- Presses a robot's finger joint open, so that the play in its linkage always lies on the same side.
- Torque: at least 5 N mm with the joint straight, at most 20 N mm after it has closed by 92°.
- Room: a slot 4.6 mm wide, round two bushes of 4 mm outside diameter on the joint axis.
- One end bears on a flat wall 6.2 mm behind the axis, which runs from the joint up to 13 mm toward the knuckle.
- The other end bears on a 1.5 mm pin, 2.2 mm behind the axis and 4.3 mm toward the knuckle. A strut 3 mm wide sits on the middle of that pin.
- Open to indoor air, no lubrication.
- One in each of four fingers: 4,000 a year.

Play must stay on one side over the whole stroke, so the torque shouldn't rise steeply. That asks for many turns of thin wire: 6.8 turns of 0.5 mm hard stainless, at a mean diameter of 5.1 mm. At 0.55 mm pitch the coil is 4.2 mm long and fits the 4.6 mm slot.

Wound up by 80° at the start, it gives about 7 N mm, and about 15 N mm after a further 92°. At 15 N mm the wire sees 32 x 15 / (π x 0.5³) = 1,220 MPa, which hard spring wire bears.

The inside is 4.6 mm, so the coil rides loosely on the 4 mm bushes and still clears them when it tightens. One leg leaves the coil, bends by 69° after 5.2 mm and runs on for 7.9 mm at 45° to the flat wall. Only its tip bears on the wall, 12.3 mm from the axis toward the knuckle, so it stays within the wall's 13 mm. The other is straight, 4.2 mm long, and meets the pin beside the strut, where 0.8 mm is free. A coiling machine makes both legs in the same pass.

CAD program (CadQuery, mm):

```python
"""Torsion spring."""

import math

import cadquery as cq

WIRE = 0.5
START = -24  # where the first leg meets the coil, about the joint's axis

# 7 to 15 N mm, from the bore's back to the lever pin
TIP = 7.9
BEND, BEND_RADIUS = 69, 1
FIRST_LEG = 5.2
COIL, COIL_RADIUS, PITCH = 2439, 2.55, 0.55
LAST_LEG = 4.2


def polar(radius, angle):
    angle = math.radians(angle)
    return cq.Vector(radius * math.cos(angle), radius * math.sin(angle), 0)


def make_spring():
    """Torsion spring. In a tip its coil rides on the two bushes, and the lever pin keeps both legs wound up until the joint is pinned."""
    rise = PITCH * COIL / 360
    bottom, top = cq.Vector(0, 0, -rise / 2), cq.Vector(0, 0, rise / 2)

    # The first leg, with its bent tip, runs along Y into the coil
    coil_start = bottom + cq.Vector(COIL_RADIUS, 0, 0)
    leg_start = coil_start - cq.Vector(0, FIRST_LEG, 0)
    centre = leg_start + cq.Vector(BEND_RADIUS, 0, 0)
    bend_start = centre + polar(BEND_RADIUS, 180 + BEND)
    bend_middle = centre + polar(BEND_RADIUS, 180 + BEND / 2)
    heading = polar(1, 90 + BEND)
    wire_start = bend_start - heading * TIP

    # The last leg leaves the coil along its tangent
    coil_end = top + polar(COIL_RADIUS, COIL)
    wire_end = coil_end + polar(LAST_LEG, COIL + 90)

    helix = cq.Wire.makeHelix(PITCH, rise, COIL_RADIUS).translate(bottom)
    path = cq.Wire.assembleEdges(
        [
            cq.Edge.makeLine(wire_start, bend_start),
            cq.Edge.makeThreePointArc(bend_start, bend_middle, leg_start),
            cq.Edge.makeLine(leg_start, coil_start),
            *helix.Edges(),
            cq.Edge.makeLine(coil_end, wire_end),
        ]
    )
    return (
        cq.Workplane(cq.Plane(origin=wire_start, xDir=(0, 0, 1), normal=heading))
        .circle(WIRE / 2)
        .sweep(path, isFrenet=True, transition="transformed")
        .rotate((0, 0, 0), (0, 0, 1), START)
    )


result = make_spring()
```
